The plug carries the soft seal of a steam and water valve and is moved by the stem. Heights are from the seal's back face, up the stem.

- Seal: PTFE ring, bore 13.9 mm, outside 24.1 mm, 4 mm thick. Its lower part is a 90° cone, 19.6 mm at the foot, which must stay free. It meets the seat at about 20 to 21.2 mm. It must not creep or wash out.
- A washer 10.5 × 18 × 1.6 mm is available to hold it from below.
- Stem: 9.45 mm, with a 3.6 mm cross hole 5.5 mm from its end, for a 3 × 24 mm spring pin. The stem's end must push, the pin only lift, and the plug must align itself to the seat.
- The chamber is 28 mm; the bonnet's nose is at 27.4 with the valve shut. Lift 14 mm.
- Push 740 N, lift 230 N, to 180 °C, 16 bar.
- The plug must allow the stem to be held while a nut is tightened on its far end.

Yearly quantity: 6,000.

Everything here is round except the grip, so the plug is turned from 316 bar, which stands the medium. At 26 mm it clears the chamber by 1 mm a side, and its 12 mm height leaves 1.4 mm to the bonnet when open.

The seal sits between a 14 mm boss and a 24 mm rim, pressed on both: hot, it swells against the rim; cold, it shrinks onto the boss. The rim stops where the free cone begins. A bead 0.3 mm high, from 19.8 to 20.8 mm, sinks into the seal's back over the seat. The boss is 3.96 mm long, so the washer nips the seal by 0.04 mm before it meets steel. A hollow rivet with a 1.2 mm wall is flared over the washer.

The 9.8 mm socket leaves the stem play to tilt. The pin hole lies 8 mm up, centred on the stem's larger hole, so the stem's end takes the push. Two flats, 22 mm apart, take a spanner. The price is crevices at pin and rivet.

CAD program (build123d, mm):

```python
"""Plug. tail: how far the hollow rivet stands out past the seal washer before it is flared over it."""

from build123d import *

PLUG_D, PLUG_H, SOCKET_D, SOCKET_DEPTH = 26, 12, 9.8, 9.5
PLUG_AF, PLUG_FLAT_H = 22, 6  # a spanner holds the stem here while the sleeve nut is turned
PIN_D = 3
PIN_HEIGHT = 8
RECESS_D, PLUG_BOSS_D, RIVET_D, RIVET_BORE, RIVET_FLOOR, RIVET_HEAD_D, RIVET_HEAD_T = 24, 14, 10.4, 8, -3.5, 12.6, 0.8
SEAL_D = RECESS_D + 0.1
SEAL_FOOT_D = 19.6
SEAL_T = 4
SEAL_NIP, BEAD_BORE, BEAD_D, BEAD_H = 0.04, 19.8, 20.8, 0.3  # the stem's push sinks this bead into the seal's back, right over the seat
SEAL_WASHER_T = 1.6


def outline(points):
    """Half section of a round piece from corners (diameter, height) or (diameter, height, corner radius)."""
    with BuildSketch(Plane.XZ) as half:
        Polygon(*[(d / 2, z) for d, z, *_ in points], align=None)
        for d, z, radius in (p for p in points if len(p) == 3):
            fillet(half.vertices().sort_by_distance((d / 2, z, 0))[0], radius)
    return half.sketch


PLUG_BOSS_L, PLUG_RIM = SEAL_T - SEAL_NIP, SEAL_T - (SEAL_D - SEAL_FOOT_D) / 2
RIVET_L = PLUG_BOSS_L + SEAL_WASHER_T
PLUG_TOP = [(PLUG_D - 2, PLUG_H), (PLUG_D, PLUG_H - 1)]
PLUG_BOSS = [(RIVET_D, -PLUG_BOSS_L), (PLUG_BOSS_D - 0.6, -PLUG_BOSS_L), (PLUG_BOSS_D, 0.6 - PLUG_BOSS_L)]  # takes the riveting force through the washer
tail = None

head = [(RIVET_BORE, -RIVET_L - tail), (RIVET_D, -RIVET_L - tail)] if tail else \
    [(RIVET_BORE, -RIVET_L - RIVET_HEAD_T, 0.6), (RIVET_HEAD_D, -RIVET_L - RIVET_HEAD_T, 0.4), (RIVET_HEAD_D, -RIVET_L), (RIVET_D, -RIVET_L)]
bead = [(BEAD_BORE, 0), (BEAD_BORE, -BEAD_H), (BEAD_D, -BEAD_H), (BEAD_D, 0)]
floor = PLUG_H - SOCKET_DEPTH
with BuildPart() as plug:
    revolve(outline([(0, RIVET_FLOOR), (RIVET_BORE, RIVET_FLOOR), *head, *PLUG_BOSS, (PLUG_BOSS_D, 0), *bead, (RECESS_D, 0), (RECESS_D, -PLUG_RIM), (PLUG_D, -PLUG_RIM),
                     *PLUG_TOP[::-1], (SOCKET_D, PLUG_H), (SOCKET_D, floor), (0, floor)]), Axis.Z)
    with BuildSketch(Plane.XY.offset(PLUG_H)):
        Circle(PLUG_D)
        Rectangle(PLUG_AF, 2 * PLUG_D, mode=Mode.SUBTRACT)
    extrude(amount=-PLUG_FLAT_H, mode=Mode.SUBTRACT)
    with Locations(Plane.XZ.shift_origin((0, 0, PIN_HEIGHT))):
        Hole(PIN_D / 2)

result = plug.part
```
